Datum: lift axis z, frame face z = 0, x sideways, y backward; mm.
- Job: carry a screw jack's gears and pass 25 kN, up or down, into the frame.
- Frame: M10 socket screws from above at x ±42, y −78.5 and 41.5.
- Wheel, Ø66, lowered in from above, centred at z 44. Its lower Ø39.94 journal ends at z 7. A 40 × 60 × 13 thrust bearing sits round the lower hub, underside z 14. A Ø33.5 screw tail passes through.
- Worm, Ø29 × 41, along x at y −42, z 44; shifts 6 forward during assembly; thrust 2.6 kN. Bearings Ø35 × 10 enter from both ends, inner faces x ±35.
- Ø56 covers seat at x ±47.7: M5 at the bottom, M4 70° either side, on a 45 circle.
- Cap: M68x1.5, z 65 to 80, Ø68 rim above; two M6 locks at z 77, along x.
- M6 grease nipple, rear, z 44.
- Display opening, few only: y below −20, z above 46.5.
- Couplings turn beyond x ±58.
- 1,000 a year.

The shape needs a closed room with crossing bores, and 1,000 a year pays for a sand pattern and core. Ductile iron takes the pull without the brittleness of grey iron. The mould parts at x = 0, with 1° of draft toward both barrel ends.

A Ø90 drum round a Ø75 room leaves 7.5 mm of wall. The lower thrust bearing sits in a Ø60.1 recess with 14 mm of height below it down to the frame. Under that come the Ø40 journal bore and a Ø35 hole for the tail.

The worm room is Ø43, which leaves 7 mm round the worm, enough for the 6 mm shift that lets the wheel past. Both bearing seats are one straight Ø35 bore, cut in one set-up. The display opening stops 2.5 mm above the worm's axis, so the seats still hold the bearings past their middle. But it bares the turning worm and wheel, which can draw in a finger, and it lets grease out. So the program builds the closed housing, as the 25 kN is the rating of the closed jack, and cuts the opening only when `DISPLAY` is set to True. The covers and shims are cut away along with the opening, so their designer is asked for whole Ø56 ones on every working jack.

A display jack needs a fixed, clear guard over the whole opening, with no gap above 4 mm, before anything drives it. The guard's designer is asked for a 3 mm polycarbonate hood over x ±55, y −69 to −20 and z 46.5 to 69, notched round the shaft and the cap, with two ears up the drum. That stays 3 mm clear of the couplings. Two M4 holes in the opening's rear face, at x ±37 and z 74, take its screws.

The foot is 11 mm thick, and a 5 mm rib ties its front to the barrel. Outside faces are painted, with the seats masked.

The part in build123d (millimetres):

```python
"""Housing."""

from math import acos, atan2, cos, degrees, hypot, radians, sin, tan
from build123d import *

ON_FLOOR = (Align.CENTER, Align.CENTER, Align.MIN)
HANGING = (Align.CENTER, Align.CENTER, Align.MAX)
EDGE = 0.5  # chamfer of turned edges
CENTRES, WORM_Z = 42, 44
BEARING_D = 35
THRUST_BORE = 40
THRUST_D = 60
THRUST_H = 13
NIPPLE_M = 6
CAP_SET_M = 6
WHEEL_BODY_H = 34
JOURNAL_DEPTH = 8
LOWER_SEAT_Z = WORM_Z - WHEEL_BODY_H / 2 - THRUST_H
THRUST_SEAT_D = THRUST_D + 0.1  # E8: the housing washers centre themselves, and the journals take the side load
DRAFT, STOCK = 1, 2
SLOPE = tan(radians(DRAFT))
FOOT_W, FOOT_T, FOOT_MARGIN, FOOT_CORNER, FOOT_EDGE = 106, 11, 9.5, 11, 1.5
FOOT_HOLE_D, FOOT_HOLE_X, FOOT_HOLE_Y = 12, 42, (-78.5, 41.5)  # for ISO 4762 M10 screws, whose heads pass the barrel
FOOT_HOLES = [(side * FOOT_HOLE_X, y) for y in FOOT_HOLE_Y for side in (-1, 1)]
FOOT_FRONT, FOOT_BACK = FOOT_HOLE_Y[0] - FOOT_MARGIN, FOOT_HOLE_Y[1] + FOOT_MARGIN
DRUM_D, DRUM_H, SHOULDER_Z, SHOULDER_ANGLE = 90, 85, 78, 50
PEDESTAL_X, PEDESTAL_Y = 47, -57
BARREL_D, BARREL_X = 56, 47.7
RIB_T, RIB_EDGE, RIB_TOE, RIB_HEAD = 5, 1, (-86.5, FOOT_T), (-69, 41)
FOOT_FILLET, BARREL_FILLET, RIB_FILLET = 2.5, 2.2, 2
ROOM_D, ROOM_Z, ROOM_FILLET = 75, (20, 69), 3
WORM_ROOM_D, WORM_ROOM_X = 43, 30.5
JOURNAL_Z, TAIL_HOLE_D = LOWER_SEAT_Z - JOURNAL_DEPTH, 35
MOUTH_D, MOUTH_H = 69, 3
DISPLAY = False  # True only for the few display jacks: it cuts the window, which needs its guard before anything drives the jack
WINDOW_Y, WINDOW_Z = -20, 46.5  # the ledge lies above the worm's axis, so the seats still grip the bearings
GUARD_M, GUARD_TAP_L, GUARD_X, GUARD_Z = 4, 8, 37, 74  # in the drum's wall, beside the cap's thread
LOCK_Z = 77  # two set screws pinch the cap's thread, wherever the cap has come to rest
NIPPLE_SPOT_D, NIPPLE_Y = 14, DRUM_D / 2 - STOCK
COVER_TAP_L = 9.5
COVER_PCD = 45
COVER_M = 5
FLUSH_M = 4
FLUSH_ANGLE = 70  # from below: two painted, countersunk screws stand in for the upper one, which a display jack's window takes away
COVER_SCREWS = [(0, -COVER_PCD / 2)]
FLUSH_SCREWS = [(way * COVER_PCD / 2 * sin(radians(FLUSH_ANGLE)), -COVER_PCD / 2 * cos(radians(FLUSH_ANGLE))) for way in (-1, 1)]
COVER_HOLES = {COVER_M: COVER_SCREWS, FLUSH_M: FLUSH_SCREWS}
CAP_M = 68


def boss(d, z0, z1, mode=Mode.ADD):
    with Locations((0, 0, z0)):
        Cylinder(d / 2, z1 - z0, align=ON_FLOOR, mode=mode)


def bore(d, z0, z1):
    boss(d, z0, z1, Mode.SUBTRACT)


def turned(outline):
    """Revolves an outline of (diameter, z) about z."""
    with BuildPart() as part:
        with BuildSketch(Plane.XZ):
            Polygon(*[(d / 2, z) for d, z in outline], align=None)
        revolve(axis=Axis.Z)
    return part.part


def barrel_plane(x):
    """Across the worm's axis at x, facing outward."""
    return Plane((x, -CENTRES, WORM_Z), x_dir=(0, 1, 0), z_dir=(1 if x >= 0 else -1, 0, 0))


def radial_plane(radius, angle, z):
    """Tangent to a cylinder about z, facing outward."""
    way = Vector(cos(radians(angle)), sin(radians(angle)), 0)
    return Plane(way * radius + (0, 0, z), x_dir=(0, 0, 1), z_dir=way)


def housing_casting():
    """The outside as cast, with stock under the foot, on the drum and on the barrel's ends."""
    rise = SLOPE * FOOT_W / 2
    with BuildPart() as foot:
        with BuildSketch(Plane.XY.offset(-STOCK - rise)):
            Polygon((0, FOOT_FRONT - rise), (FOOT_W / 2, FOOT_FRONT), (FOOT_W / 2, FOOT_BACK), (0, FOOT_BACK + rise), align=None)
            fillet(vertices().group_by(Axis.X)[-1], FOOT_CORNER)
        extrude(amount=FOOT_T + STOCK + 2 * rise)
        split(bisect_by=Plane((FOOT_W / 2, 0, FOOT_T), z_dir=(SLOPE, 0, 1)), keep=Keep.BOTTOM)
        split(bisect_by=Plane((FOOT_W / 2, 0, -STOCK), z_dir=(-SLOPE, 0, 1)))
        fillet([e for e in foot.faces().sort_by(Axis.Z)[-1].edges() if e.center().X > 1], FOOT_EDGE)
    with BuildPart() as casting:
        with BuildSketch():  # the drum runs forward into the barrel's pedestal
            with BuildLine():
                lean = degrees(atan2(PEDESTAL_Y, PEDESTAL_X) + acos(DRUM_D / 2 / hypot(PEDESTAL_X, PEDESTAL_Y)))
                wall = CenterArc((0, 0), DRUM_D / 2, lean, 90 - lean)
                Polyline(wall @ 1, (0, PEDESTAL_Y - SLOPE * PEDESTAL_X), (PEDESTAL_X, PEDESTAL_Y), wall @ 0)
            make_face()
        extrude(amount=SHOULDER_Z)
        add(turned([(DRUM_D, SHOULDER_Z), (2 * DRUM_D, SHOULDER_Z - DRUM_D / 2 * tan(radians(SHOULDER_ANGLE))), (2 * DRUM_D, SHOULDER_Z)]), mode=Mode.SUBTRACT)
        Cylinder(DRUM_D / 2, DRUM_H + STOCK + rise, align=ON_FLOOR, rotation=(0, 0, 180))
        split(bisect_by=Plane((DRUM_D / 2, 0, DRUM_H + STOCK), z_dir=(SLOPE, 0, 1)), keep=Keep.BOTTOM)
        split(bisect_by=Plane.YZ)
        with Locations(barrel_plane(0)):
            Cone(BARREL_D / 2 + SLOPE * BARREL_X, BARREL_D / 2 - SLOPE * STOCK, BARREL_X + STOCK, align=ON_FLOOR)
        fillet([e for e in casting.edges(Select.NEW) if e.center().X > 1], BARREL_FILLET)
        add(foot)
        fillet([e for e in casting.edges(Select.NEW) if e.center().X > 1 and e.center().Z > 1], FOOT_FILLET)
        with BuildSketch(Plane.YZ):
            Polygon(RIB_TOE, (-CENTRES, RIB_TOE[1]), (-CENTRES, RIB_HEAD[1]), RIB_HEAD, align=None)
        extrude(amount=RIB_T / 2)
        fillet([e for e in casting.edges(Select.NEW) if abs(e.center().X - RIB_T / 2) < 0.01], RIB_FILLET)
        ridge = casting.faces().filter_by(GeomType.PLANE).filter_by(lambda f: f.normal_at().Y < -0.5 and f.normal_at().Z > 0.3)[0]
        fillet(ridge.edges().filter_by(GeomType.LINE).sort_by(SortBy.LENGTH)[-2:].sort_by(Axis.X)[-1], RIB_EDGE)
        mirror(about=Plane.YZ)
    return casting.part


def housing_room():
    """The cored room round wheel and worm."""
    with BuildPart() as worm_room:
        with Locations(barrel_plane(0)):
            Cylinder(WORM_ROOM_D / 2, 2 * WORM_ROOM_X)
        fillet(worm_room.edges().filter_by(GeomType.CIRCLE), ROOM_FILLET)
    with BuildPart() as room:
        with Locations((0, 0, ROOM_Z[0])):
            Cylinder(ROOM_D / 2, ROOM_Z[1] - ROOM_Z[0], align=ON_FLOOR)
        fillet(room.edges().filter_by(GeomType.CIRCLE), ROOM_FILLET)
        add(worm_room)
    return room.part


with BuildPart() as housing:
    add(housing_casting())
    split(bisect_by=Plane.XY)
    split(bisect_by=Plane.XY.offset(DRUM_H), keep=Keep.BOTTOM)
    add(housing_room(), mode=Mode.SUBTRACT)
    bore(TAIL_HOLE_D, 0, JOURNAL_Z)
    bore(THRUST_BORE, JOURNAL_Z, LOWER_SEAT_Z)  # the wheel's lower journal runs here
    bore(THRUST_SEAT_D, LOWER_SEAT_Z, WORM_Z)  # for the lower 51108 bearing
    bore(CAP_M, WORM_Z, DRUM_H)  # thread for the cap
    bore(MOUTH_D, DRUM_H - MOUTH_H, DRUM_H)
    with Locations(barrel_plane(0)):  # H7 seats of the 7003 bearings
        Cylinder(BEARING_D / 2, FOOT_W, mode=Mode.SUBTRACT)
    for side in (-1, 1):  # faces and tapped holes for the covers
        with Locations(barrel_plane(side * BARREL_X)):
            Cylinder(BARREL_D / 2 + BARREL_FILLET, 2 * STOCK, align=ON_FLOOR, mode=Mode.SUBTRACT)
            Cone(BEARING_D / 2 - EDGE, BEARING_D / 2 + EDGE, 2 * EDGE, align=HANGING, mode=Mode.SUBTRACT)
            for m, places in COVER_HOLES.items():
                with Locations(*[(u, side * v) for u, v in places]):
                    Cylinder(m / 2, COVER_TAP_L, align=HANGING, mode=Mode.SUBTRACT)
    with Locations(*FOOT_HOLES):
        Cylinder(FOOT_HOLE_D / 2, 2 * FOOT_T, align=ON_FLOOR, mode=Mode.SUBTRACT)
    with Locations(radial_plane(0, 0, LOCK_Z)):
        Hole(CAP_SET_M / 2)
    with Locations(radial_plane(NIPPLE_Y, 90, WORM_Z)):
        Cylinder(NIPPLE_SPOT_D / 2, 2 * STOCK, align=ON_FLOOR, mode=Mode.SUBTRACT)
        Cylinder(NIPPLE_M / 2, NIPPLE_Y, align=HANGING, mode=Mode.SUBTRACT)
    if DISPLAY:
        with Locations((0, WINDOW_Y, WINDOW_Z)):  # the window
            Box(FOOT_W, DRUM_D, DRUM_H, align=(Align.CENTER, Align.MAX, Align.MIN), mode=Mode.SUBTRACT)
        with Locations(*[Plane((side * GUARD_X, WINDOW_Y, GUARD_Z), z_dir=(0, -1, 0)) for side in (-1, 1)]):  # tapped holes for its guard
            Cylinder(GUARD_M / 2, GUARD_TAP_L, align=HANGING, mode=Mode.SUBTRACT)

result = housing.part
```
